A gloved thumb works this part to lock a sprung lever on a body-worn support; it must move a bolt up by 9 mm and never shift by accident. Sizes run forward from the upright tube's axis and down from the lever's hinge, with the bolt in its low position. The bolt stands 9 mm to one side; its front flat, 20.5 mm forward, runs from 69 to 78 mm down, with an M3 thread at 73.5. A fixed 7 mm boss stands on the centreline 98 mm down, and a support pad 20.2 mm forward reaches from 92 to 102 mm down. The pad's base runs on down behind the button, 17.4 mm forward. A cover lies in front, its inner face 26.3 to 27 mm forward and its outer face at 29.5. Its window is 14.6 mm wide, from 125.7 to 149.3 mm down, with side notches 4.6 mm high and 18.6 mm wide overall at 138 and 147. Dusty sites; 600 yearly.

To prevent accidents, the slide should need two movements at once: press in, then push. One printed PA12 piece can be slide, button and spring. It is printed lying on its back, so that it bends along its layers.

It is a strip 3 mm thick and 18 mm wide, with a 7 mm tab at the top screwed to the bolt's flat. A 16 mm slot runs on the 7 mm boss and so ends the stroke at 9 mm. The cover holds the fitted strip 0.2 mm in, and two square teeth beside the button then stand about 1.7 mm into its notches at either end. Pressing the button bends the strip over the pad and frees them. At 10 N, 40 mm from the pad, the 10.4 mm of strip left beside the slot would see 26 MPa. But that would bend the strip's end by over 5 mm (PA12 at 1700 MPa), and the base, 3.1 mm behind the strip as drawn, stops it sooner.

The button is 14 mm square, ends 0.7 mm below the cover's face and has three grooves for grip.

The part in build123d (millimetres):

```python
"""Lock slide. Works the bolt, and keeps it from turning. Two square teeth beside its button lie in the cover's notches, open or shut: it moves only while the button is held in.
Its slot runs on the fixed boss, which ends the stroke. x runs forward from the tube's axis and z up from the hinge, so that sizes down are negative."""

from build123d import *

FORK_FLOOR = -48
LOCK_Y = 9
LOCK_L = 29
LOCK_TIP = FORK_FLOOR - 1
LOCK_STROKE = 9
LOCK_LAP = 9
SLIDE_X, SLIDE_T, SLIDE_W, SLIDE_TAB, SLIDE_FLARE, SLIDE_HOLE, SLIDE_PLAY = 20.5, 3, 18, 7, 12, 3.2, 0.3
BUTTON_Z, BUTTON, BUTTON_TOP, BUTTON_GROOVE, TOOTH_L, TOOTH_TOP, TOOTH_RISE = -142, 14, 29, 1.2, 4, 28.2, 0.4
RAIL_TOP = 26.5  # the rails beside the button are drawn 0.2 into the cover, on which the slide's spring presses them
BEZEL_BOSS = 7
BEZEL_SCREWS = (-98, -157)
LOCK_END = LOCK_TIP - LOCK_L
LOCK_SCREW_Z = LOCK_END + LOCK_LAP / 2
TOOTH_Z = BUTTON_Z - (BUTTON - TOOTH_L) / 2

top, tip, tab = LOCK_END + LOCK_LAP - SLIDE_PLAY, BUTTON_Z - BUTTON / 2, (LOCK_Y - SLIDE_TAB / 2, LOCK_Y + SLIDE_TAB / 2)
with BuildPart() as piece:
    with BuildSketch(Plane.YZ.offset(SLIDE_X)) as strip:
        Polygon((tab[1], top), (tab[0], top), (tab[0], LOCK_END), (-SLIDE_W / 2, LOCK_END - SLIDE_FLARE), (-SLIDE_W / 2, tip), (SLIDE_W / 2, tip),
                (SLIDE_W / 2, LOCK_END - SLIDE_FLARE), (tab[1], LOCK_END), align=None)
        fillet(strip.vertices().filter_by_position(Axis.Y, tip + 1, top - 1), SLIDE_T)
        with Locations((LOCK_Y, LOCK_SCREW_Z)):
            Circle(SLIDE_HOLE / 2, mode=Mode.SUBTRACT)
        with Locations((0, BEZEL_SCREWS[0] - LOCK_STROKE / 2)):
            SlotOverall(LOCK_STROKE + BEZEL_BOSS, BEZEL_BOSS + 2 * SLIDE_PLAY, rotation=90, mode=Mode.SUBTRACT)
    extrude(amount=SLIDE_T)
    with BuildSketch(Plane.YZ.offset(SLIDE_X)):
        with Locations((0, BUTTON_Z)):
            RectangleRounded(BUTTON, BUTTON, 2)
    extrude(amount=BUTTON_TOP - SLIDE_X)
    with Locations((SLIDE_X, 0, BUTTON_Z)):
        Box(RAIL_TOP - SLIDE_X, SLIDE_W, BUTTON, align=(Align.MIN, Align.CENTER, Align.CENTER))
    with BuildSketch(Plane.XY.offset(TOOTH_Z)):  # the teeth's tops slope as the cover's inner face does, on which they ride
        Polygon((SLIDE_X, BUTTON / 2), (TOOTH_TOP + TOOTH_RISE, BUTTON / 2), (TOOTH_TOP, SLIDE_W / 2), (SLIDE_X, SLIDE_W / 2), align=None)
        mirror(about=Plane.XZ)
    extrude(amount=TOOTH_L / 2, both=True)
    with Locations(*[(BUTTON_TOP, 0, BUTTON_Z + k * BUTTON / 4) for k in (-1, 0, 1)]):
        Cylinder(BUTTON_GROOVE / 2, BUTTON, rotation=(90, 0, 0), mode=Mode.SUBTRACT)

result = piece.part
```
